This is the body of a spring balancer that helps lift a robot's arm. Four nested springs push on its front wall with up to 30 kN, while a piston squeezes them from behind. It swings on a cross pivot.

From the pivot, with x forward:
- Springs: outside diameters 340, 282, 232 and 186; front ends at x = 362, 367, 372 and 377. Each must stay centred.
- Rod guide: an 84 mm spigot, 48 long, with its flange at x = 405 and six M8 screws on 110.
- Lid: at x = −150, eight M10 screws on 378. The 328 mm piston passes through this end.
- Pivot shafts: 40 mm, one each side, entering to 194.3 from the middle. Each is held by an M16 screw, and a spacer bears at 208.

The bearing arms stand at ±216. Ahead of the pivot, keep the underside within a radius of 187. The loaded unit, about 185 kg, is craned in. It lives in a hosed hall. 1,200 a year.

A hollow body with two trunnions and a closed front suits one sand casting in ductile iron, made lying round a core and then painted.

The barrel is 370 mm outside with a 10 mm wall, so the 340 mm spring has 5 mm all round. Stress doesn't set that wall: 30 kN over 11,300 mm² is under 3 N/mm².

Inside, the front wall steps forward 5 mm from each spring to the next. Each step forms a recess 1.5 mm larger in radius than its spring, so the core centres all four without machining.

The trunnions taper from about 102 mm across at the barrel to 87 at the end. Each is faced at 208, bored 40 mm for 14 mm and tapped M16. The bore's floor at 194 leaves the shaft 0.3 mm free, so its screw clamps the spacer.

The rear flange is 406 mm across for the lid's screws. A lug on top has a 12 mm hole for the crane.

CAD program (FreeCAD, mm):

```python
"""Balancer shell."""

import math
import FreeCAD as App
import Part
from FreeCAD import Vector

STOCK = 4  # left on a casting wherever it is machined
LEAD_IN = 0.8
PITCH = {3: 0.5, 4: 0.7, 5: 0.8, 6: 1, 8: 1.25, 10: 1.5, 12: 1.75, 16: 2, 20: 2.5, 24: 3}
TAP_DRILL = {3: 2.5, 4: 3.3, 5: 4.2, 6: 5, 8: 6.8, 10: 8.5, 12: 10.2, 16: 14, 20: 17.5, 24: 21}
DRILL_POINT = 140


def polar(r, angle, centre=(0, 0)):
    return (centre[0] + r * math.cos(math.radians(angle)), centre[1] + r * math.sin(math.radians(angle)))


def circle_of(count, d, start=0, centre=(0, 0)):
    return [polar(d / 2, start + 360 * k / count, centre) for k in range(count)]


def spot(axis, u, v, w):
    """The point at w along an axis; (u, v) are (y, z) across X, (x, z) across Y and (x, y) across Z."""
    return Vector(*{"X": (w, u, v), "Y": (u, w, v), "Z": (u, v, w)}[axis])


def rounded_line(points, place):
    """Edges through points (a, b) or (a, b, corner radius); place(a, b) gives each its spot."""
    spots = [place(*p[:2]) for p in points]
    edges, last = [], spots[0]
    for before, here, after, point in zip(spots, spots[1:], spots[2:], points[1:]):
        if len(point) == 2:
            edges.append(Part.LineSegment(last, here).toShape())
            last = here
            continue
        a, b = (before - here).normalize(), (after - here).normalize()
        half = a.getAngle(b) / 2
        on, off = [here + way * (point[2] / math.tan(half)) for way in (a, b)]
        middle = here + (a + b).normalize() * (point[2] * (1 / math.sin(half) - 1))
        edges += [Part.LineSegment(last, on).toShape(), Part.Arc(on, middle, off).toShape()]
        last = off
    return [*edges, Part.LineSegment(last, spots[-1]).toShape()]


def profile_face(profile, axis="Z", centre=(0, 0)):
    """The closed profile (radius, place along the axis, corner radius) as a face; its first corner is sharp."""
    return Part.Face(Part.Wire(rounded_line([*profile, profile[0]], lambda r, w: spot(axis, centre[0] + r, centre[1], w))))


def revolved(profile, axis="Z", centre=(0, 0)):
    """The closed profile turned about the axis."""
    return profile_face(profile, axis, centre).revolve(spot(axis, *centre, 0), spot(axis, 0, 0, 1), 360)


def boss(u0, u1, v0, v1, r, root, tip, edge, draft):
    """A drafted boss along Z whose oblong outline holds at its tip."""
    up = Vector(0, 0, 1)
    section = profile_face([(0, root), (r + draft * (tip - root), root), (r, tip, edge), (0, tip)])
    corners = [Vector(u0 + r, v0 + r, 0), Vector(u1 - r, v0 + r, 0), Vector(u1 - r, v1 - r, 0), Vector(u0 + r, v1 - r, 0)]
    pieces = []
    for k, corner in enumerate(corners):
        side = section.rotated(Vector(0, 0, 0), up, 180 + 90 * k).translated(corner)
        pieces += [side.revolve(corner, up, 90), side.extrude(corners[k - 1] - corner)]
    core = Part.makeBox(u1 - u0 - 2 * r, v1 - v0 - 2 * r, tip - root, Vector(u0 + r, v0 + r, root))
    return core.multiFuse(pieces).removeSplitter()


def face(axis, d, top, floor):
    return Part.makeCylinder(d / 2, abs(floor - top), spot(axis, 0, 0, min(top, floor)), spot(axis, 0, 0, 1))


def bore(axis, d, top, floor, lead_in):
    r, way = d / 2, 1 if floor > top else -1
    return revolved([(0, top), (r + lead_in, top), (r, top + way * lead_in), (r, floor), (0, floor)], axis)


def drill(axis, centre, d, top, floor):
    way = 1 if floor > top else -1
    point = d / 2 / math.tan(math.radians(DRILL_POINT / 2))
    return revolved([(0, top), (d / 2, top), (d / 2, floor), (0, floor + way * point)], axis, centre)


def tap(axis, centre, d, top, floor):
    way = 1 if floor > top else -1
    r = TAP_DRILL[d] / 2
    drilled_to = floor + way * 2 * PITCH[d]
    point = r / math.tan(math.radians(DRILL_POINT / 2))
    return revolved([(0, top), (d / 2, top), (d / 2, floor), (r, floor), (r, drilled_to), (0, drilled_to + way * point)], axis, centre)


SHELL_R, SHELL_WALL, SHELL_REAR, SHELL_FRONT, SHELL_NOSE, SPRING_SEAT, TRUNNION = 185, 10, -150, 380, 405, 362, 208
SHELL_SCREWS, GUIDE_SCREWS = circle_of(8, 378, 22.5), circle_of(6, 110)
GUIDE_D = 84
SPRINGS = {  # wire, outside, active coils, step of both seats
    "Outer spring": (25, 340, 6.5, 0), "Middle spring": (21, 282, 8, 5), "Inner spring": (18, 232, 10, 10), "Core spring": (14, 186, 12.5, 15)}


def shell_skin():
    body = revolved([(0, SHELL_REAR - 6), (170, SHELL_REAR - 6), (203, SHELL_REAR - 2), (203, -118, 5), (SHELL_R, -104, 12), (SHELL_R, SHELL_FRONT - 2, 26), (132, SHELL_FRONT, 8), (124, SHELL_FRONT + 11, 8),
                     (88, SHELL_FRONT + 13, 6), (80, SHELL_NOSE + 2, 3), (35, SHELL_NOSE + 6), (0, SHELL_NOSE + 6)], "X")
    trunnions = revolved([(0, -TRUNNION - STOCK - 1), (42, -TRUNNION - STOCK, 3), (58, -165), (58, 165), (42, TRUNNION + STOCK, 3), (0, TRUNNION + STOCK + 1)], "Y")
    lug = boss(95, 135, -9, 9, 8, 170, SHELL_R + 28, 7, 0.1)
    return body.fuse(trunnions).fuse(lug)


def shell_room():
    # The springs' room, in whose front wall each spring has a recess that centres it
    r, core, (outer, *inner) = SHELL_R - SHELL_WALL, GUIDE_D / 2 - STOCK, SPRINGS.values()
    seats = [corner for _, outside, _, step in inner for corner in ((outside / 2 + 2, SPRING_SEAT + step - 5), (outside / 2 + 1.5, SPRING_SEAT + step))]
    return revolved([(0, SHELL_REAR - 75), (r, SHELL_REAR - 70), (r, SPRING_SEAT - 16), (outer[1] / 2 + 1.5, SPRING_SEAT - 8), (outer[1] / 2 + 1.5, SPRING_SEAT), *seats,
                     (core, seats[-1][1]), (core, SHELL_NOSE + 60), (0, SHELL_NOSE + 62)], "X")


SHELL_CUTS = {
    "nose face": [face("X", 170, SHELL_NOSE + STOCK + 2, SHELL_NOSE)],
    "guide bore": [bore("X", GUIDE_D, SHELL_NOSE, SPRING_SEAT - 2, LEAD_IN)],
    "guide threads": [tap("X", centre, 8, SHELL_NOSE, SHELL_NOSE - 16) for centre in GUIDE_SCREWS],
    "lid face": [face("X", 410, SHELL_REAR - STOCK - 2, SHELL_REAR)],
    "lid threads": [tap("X", centre, 10, SHELL_REAR, SHELL_REAR + 20) for centre in SHELL_SCREWS],
}
for hand, side in (("right", -1), ("left", 1)):
    SHELL_CUTS[f"trunnion face {hand}"] = [face("Y", 92, side * (TRUNNION + STOCK + 2), side * TRUNNION)]
    SHELL_CUTS[f"shaft seat {hand}"] = [bore("Y", 40, side * TRUNNION, side * (TRUNNION - 14), LEAD_IN)]
    SHELL_CUTS[f"shaft thread {hand}"] = [tap("Y", (0, 0), 16, side * (TRUNNION - 14), side * (SHELL_R - SHELL_WALL - 5))]
SHELL_HOLES = {"lifting hole": [drill("Y", (115, SHELL_R + 13), 12, -12, 13)]}

part = shell_skin().cut(shell_room())
for tools in [*SHELL_CUTS.values(), *SHELL_HOLES.values()]:
    for tool in tools:
        part = part.cut(tool)

result = part
Part.show(result)
```
